- Joins two level rails and one post at a corner of a glass display cabinet's frame. Eight per cabinet, 4,000 a year; the upper four are inverted.
- Datum: the frame's outer corner, x and y along the rails, z towards the post.
- Rails start at x or y = 30. Their hollow is 9 wide, centred 6 from the outer face, from z = 3 to 24.5. An M4 x 12 countersunk screw enters from z = 0, 22 from each rail's end.
- The post starts at z = 36: 30 x 30, outer radius 8, arms 12 wide, inner face 27 along the diagonal. Its hollow runs from 1.5 to 18.5, cut off at 20.3 on the diagonal. A 4.2 tapping screw with an 8 mm head enters its port at (8, 8).
- Pane corners, 4 thick and centred 6 from the outer face, reach in to x or y = 23 and down to z = 28.
- Two 1.5 mm lamp leads come in at the inner face, z = 2.5 to 6.5, and go up into the post through 4 mm soft sleeves.
- A 1 mm cover closes z = 0 to 1.
- Load: 810 N sideways between rail and post, when the open door is pushed at mid-height.

Three directions, pane slots and screw bosses in one piece, 4,000 times a year, point to die-cast zinc, powder coated.

The body is a cup with 2.5 mm walls, open at the bottom, so the post screw's head and the lamp leads fit inside. Its outside continues the post's outline and narrows by 0.7 degrees to leave the die. The die parts at z = 3, under the level prongs, and needs no slides.

Each level prong is a 2.5 mm rib with a shoulder at its root and a boss at its end, 8.6 mm wide for 0.2 mm play a side. The boss is tapped M4 for 9 mm, which is what the screw has left after the rail's 3 mm floor.

The upright prong is a bent wall 20 mm tall, kept to the inner side of the post's hollow so that screw port and leads pass. Its section is about 65 mm², so 810 N gives 12 MPa mean shear. Bending at the prongs' roots is to be tested.

Slots 7.5 mm wide clear the panes' corners.

The model, in FreeCAD:

```python
"""Connector."""

import FreeCAD as App
import Part
from FreeCAD import Vector
from math import cos, radians, sqrt, tan

POST, CORNER_R, RAIL_H = 30, 8, 36
RAIL_T, WALL, RAIL_FLOOR, EDGE_R = 12, 1.5, 3, 0.5
CHANNEL_W = 8
CHANNEL_D = 10
POST_FACE = 27  # inner face, along the diagonal
SLOT_D = 3.2
LIP = 2
PORT_CLEAR = 4.6
RAIL_SCREW = 22
M4 = 4
MID = RAIL_T / 2
SLOT_BACK = POST_FACE - LIP - SLOT_D
POST_WEB, RAIL_WEB = POST - CHANNEL_D - WALL, RAIL_H - CHANNEL_D - WALL
CAST_WALL, PRONG_L, PRONG_PLAY, BOSS_THREAD = 2.5, 20, 0.2, 9
DRAFT, CORE_DRAFT, CAST_R, WIRE_WAY, WIRE_HOLE, CAP_T = 0.7, 1.5, 1, 5, 3.6, 1
BOSSES, WIRE_HOLES = [(POST + RAIL_SCREW, MID), (MID, POST + RAIL_SCREW)], [(13.6, 5.4), (5.4, 13.6)]


def corner_outline(wall=0, end_r=0):
    """Outside of post, connector and cap, or the inside of a wall along it."""
    end, side = POST - wall, RAIL_T - wall
    knee = (POST_FACE - wall) * sqrt(2) - side
    ends = [(end, wall), (end, side), (knee, side), (side, knee), (side, end), (wall, end)]
    return [(wall, wall, CORNER_R - wall)] + [(x, y, end_r) for x, y in ends]


def clipped_square(near, far, diagonal):
    """Corners of a square whose inner corner is cut off across the diagonal."""
    knee = diagonal * sqrt(2) - far
    return (near, near), (far, near), (far, knee), (knee, far), (near, far)


def rounded_rect(x, y, length, width, r):
    """Corners of a rounded rectangle centred on x, y."""
    a, b = length / 2, width / 2
    return [(x - a, y - b, r), (x + a, y - b, r), (x + a, y + b, r), (x - a, y + b, r)]


def profile(corners, z, inset=0):
    """A wire round anticlockwise corners (x, y, radius), with its sides moved inwards."""
    points = [Vector(x, y, z) for x, y, _ in corners]
    bends = []
    for i, (_, _, r) in enumerate(corners):
        before = (points[i] - points[i - 1]).normalize()
        after = (points[(i + 1) % len(points)] - points[i]).normalize()
        turn = before.cross(after).z
        corner = points[i] + (after - before) * (inset / turn)
        if r:
            r = r - inset if turn > 0 else r + inset
        half = before.getAngle(after) / 2
        reach = r * tan(half)
        middle = corner + (after - before).normalize() * (r / cos(half) - r)
        bends.append((corner - before * reach, middle, corner + after * reach))
    edges = []
    for i, (start, middle, end) in enumerate(bends):
        edges.append(Part.LineSegment(bends[i - 1][2], start).toShape())
        if corners[i][2]:
            edges.append(Part.Arc(start, middle, end).toShape())
    return Part.Wire(edges)


def drafted(corners, z, height, angle):
    """A profile raised from z, narrowing as it goes; a negative angle widens it."""
    top = profile(corners, z + height, height * tan(radians(angle)))
    return Part.makeLoft([profile(corners, z), top], True, True)


def on_both_legs(body):
    """A body on the leg along x, and its twin on the leg along y."""
    twin = body.translated(Vector(0, -RAIL_T, 0)).rotated(Vector(0, 0, 0), Vector(0, 0, 1), 90)
    return [body, twin]


def edges_at(shape, z):
    """The level edges of a shape at height z."""
    return [e for e in shape.Edges if abs(e.CenterOfMass.z - z) < 0.1]


def connector_casting():
    """A cup shaped like the post, with two level ribbed prongs and an upright bent one; the die parts under the level prongs."""
    across, far, face = RAIL_T - 2 * (WALL + PRONG_PLAY), POST_WEB - PRONG_PLAY, SLOT_BACK - WALL - PRONG_PLAY
    ledge = RAIL_H - CHANNEL_D - CAST_WALL

    cup = corner_outline(CAST_WALL, CAST_R)
    middle = rounded_rect(0, 0, 2 * (POST_WEB - 1), 2 * (POST_WEB - 1), 4 * CAST_R)

    low, high = MID - across / 2, MID + across / 2
    rib_low, rib_high = MID - CAST_WALL / 2, MID + CAST_WALL / 2
    boss_near, boss_far = POST + RAIL_SCREW - across / 2, POST + RAIL_SCREW + across / 2
    level = [
        (POST - 2, low, 0),
        (POST + 2, low, 0),
        (POST + 2, rib_low, CAST_R),
        (boss_near, rib_low, CAST_R),
        (boss_near, low, 2 * CAST_R),
        (boss_far, low, 2 * CAST_R),
        (boss_far, high, 2 * CAST_R),
        (boss_near, high, 2 * CAST_R),
        (boss_near, rib_high, CAST_R),
        (POST + 2, rib_high, CAST_R),
        (POST + 2, high, 0),
        (POST - 2, high, 0),
    ]

    # slots for the panes' corners
    slot = rounded_rect(POST, MID, 2 * CHANNEL_D - 0.5, CHANNEL_W - 0.5, CAST_R)

    near = WALL + PRONG_PLAY
    outside = clipped_square(near, far, face)[1:]
    inside = clipped_square(near, far - CAST_WALL, face - CAST_WALL)[1:]
    upright = [(x, y, CAST_R) for x, y in outside + inside[::-1]]

    # the hollow stops short of the slots
    core = Part.makeBox(2 * POST, 2 * POST, 2 * ledge, Vector(-POST, -POST, -ledge))
    core = core.fuse(drafted(middle, ledge, CHANNEL_D, CORE_DRAFT))
    core = core.common(drafted(cup, CAP_T, RAIL_H - CAP_T - CAST_WALL, DRAFT + 0.3))
    core = core.makeFillet(EDGE_R, edges_at(core, RAIL_H - CAST_WALL))
    core = core.makeFillet(EDGE_R, edges_at(core, ledge))

    casting = Part.Face(profile(corner_outline(), CAP_T)).extrude(Vector(0, 0, RAIL_FLOOR - CAP_T))
    casting = casting.fuse(drafted(corner_outline(), RAIL_FLOOR, RAIL_H - RAIL_FLOOR, DRAFT))
    casting = casting.fuse(on_both_legs(drafted(level, RAIL_FLOOR, RAIL_WEB - RAIL_FLOOR - PRONG_PLAY, DRAFT)))
    casting = casting.fuse(drafted(upright, RAIL_H, PRONG_L, DRAFT))
    casting = casting.cut(core)

    bore_r = M4 / 2 + 0.1
    for x, y in BOSSES:
        bore = Part.makeCone(
            bore_r,
            bore_r + RAIL_H * tan(radians(CORE_DRAFT)),
            RAIL_H,
            Vector(x, y, RAIL_FLOOR + BOSS_THREAD),
        )
        casting = casting.cut(bore)
    casting = casting.cut(on_both_legs(drafted(slot, RAIL_H - CHANNEL_D, CHANNEL_D, -CORE_DRAFT)))

    # hole for the post screw, then holes and notch for the lamp's leads
    under = RAIL_H - CAST_WALL
    port = Part.makeCylinder(PORT_CLEAR / 2, CAST_WALL, Vector(CORNER_R, CORNER_R, under))
    wire_holes = [Part.makeCylinder(WIRE_HOLE / 2, CAST_WALL, Vector(x, y, under)) for x, y in WIRE_HOLES]
    notch_h, notch_w = WIRE_WAY + CAP_T, (WIRE_WAY + 2) / 2
    notch_top = notch_w - notch_h / tan(radians(82))
    notch_outline = Part.makePolygon([
        Vector(POST_FACE, -notch_w, 0),
        Vector(POST_FACE, -notch_top, notch_h),
        Vector(POST_FACE, notch_top, notch_h),
        Vector(POST_FACE, notch_w, 0),
        Vector(POST_FACE, -notch_w, 0),
    ])
    notch = Part.Face(notch_outline).extrude(Vector(-2 * CAST_WALL, 0, 0))
    notch = notch.rotated(Vector(0, 0, 0), Vector(0, 0, 1), 45)
    return casting.cut(port).cut(wire_holes).cut(notch)


threads = [Part.makeCylinder(M4 / 2, BOSS_THREAD, Vector(x, y, RAIL_FLOOR)) for x, y in BOSSES]

result = connector_casting().cut(threads)
Part.show(result)
```
